A 135 g air pump is held by its motor, a cylinder 27.5 mm across, in a round seat of 30.3 mm bore inside a table unit. Two ribs, each 1 mm thick, form the seat's underside 5 mm either side of its middle, and a clamp 9 mm wide closes the upper half; the seat's middle lies 14 mm from the pump's case and 18 mm from the motor's far end. What goes between motor and seat has to grip the motor all round and keep its vibration out of the case, in dry rooms, and 20,000 are needed a year.

Between motor and seat there is a gap of (30.3 - 27.5) / 2 = 1.4 mm. Foam 2 mm thick is squeezed there by 30%, which grips the motor and still leaves it soft. It is self-adhesive, so it stays on the motor while the pump is lowered into place.

The ribs span 11 mm over their outer faces. A width of 16 mm covers them with 2.5 mm to spare on each side, so the pump needn't be placed exactly.

The blank is a plain strip 91 mm long, cut on a steel-rule die and wound once round. At the middle of the foam the way round is 92.7 mm, so the ends stay about 1.6 mm apart. An overlap would put 4 mm of foam into a 1.4 mm gap and push the motor off its axis.

CAD program (build123d, mm):

```python
"""Motor sleeve."""

import math
from build123d import *

CLOTH = 2
MOTOR_D = 27.5
SLEEVE_W = 16
FOAM = 2


def contour(corners):
    """A face through corners (x, y), or (x, y, radius) where one is rounded."""
    spots, ends, edges = [Vector(*c[:2]) for c in corners], [], []
    for k, (here, corner) in enumerate(zip(spots, corners)):
        back, on = (spots[k - 1] - here).normalized(), (spots[(k + 1) % len(spots)] - here).normalized()
        if len(corner) < 3 or not corner[2]:
            ends.append((here, None, here))
            continue
        half, r = math.radians(back.get_angle(on)) / 2, corner[2]
        ends.append((here + back * (r / math.tan(half)), here + (back + on).normalized() * (r / math.sin(half) - r), here + on * (r / math.tan(half))))
    for before, (start, middle, end) in zip(ends[-1:] + ends, ends):
        if (start - before[2]).length > 1e-6:
            edges.append(Edge.make_line(before[2], start))
        if middle is not None:
            edges.append(Edge.make_three_point_arc(start, middle, end))
    face = Face(Wire(edges))
    return face if face.normal_at().Z > 0 else -face


def oblong(x0, x1, y0, y1, r=0):
    return [(x0, y0, r), (x1, y0, r), (x1, y1, r), (x0, y1, r)]


def point(place, x=0, y=0, z=0):
    return (place * Pos(x, y, z)).position


def way(place, x=0, y=0, z=0):
    return point(place, x, y, z) - place.position


def allowance(angle, radius, thickness=CLOTH):
    return math.radians(abs(angle)) * (radius + thickness / 2)


def roll_hub(x, angle, radius, thickness):
    return Pos(x, 0, radius if angle > 0 else -radius - thickness)


def past_bends(bends, thickness=CLOTH):
    """Where the flat beyond these bends comes to lie."""
    place = Location()
    for x, angle, radius in bends:
        hub = roll_hub(x, angle, radius, thickness)
        place = place * hub * Rot(0, -angle, 0) * hub.inverse() * Pos(-allowance(angle, radius, thickness), 0, 0)
    return place


def rolled(blank, bends, thickness=CLOTH):
    """Cloth with its face at z = 0, rolled across x. Each bend is (where it starts, angle, inner radius); a positive angle turns up."""
    flat, start = contour(blank), -500
    with BuildPart() as cloth:
        for k, (x, angle, radius) in enumerate([*bends, (500, 0, 0)]):
            place = past_bends(bends[:k], thickness)
            extrude(place * (flat & contour(oblong(start, x, -500, 500))).face(), thickness, dir=way(place, z=-1))
            if angle:
                start = x + allowance(angle, radius, thickness)
                span = (flat & contour(oblong(x, start, -500, 500))).bounding_box()
                across = Plane.YZ.offset(x) * contour(oblong(span.min.Y, span.max.Y, -thickness, 0))
                revolve(place * across, Axis(point(place * roll_hub(x, angle, radius, thickness)), way(place, y=-angle)), abs(angle))
    return cloth.part


def motor_sleeve_cut():
    return oblong(-0.5, allowance(350, MOTOR_D / 2, FOAM) + 0.5, -SLEEVE_W / 2, SLEEVE_W / 2), [(0, 350, MOTOR_D / 2)]


result = rolled(*motor_sleeve_cut(), FOAM)
```
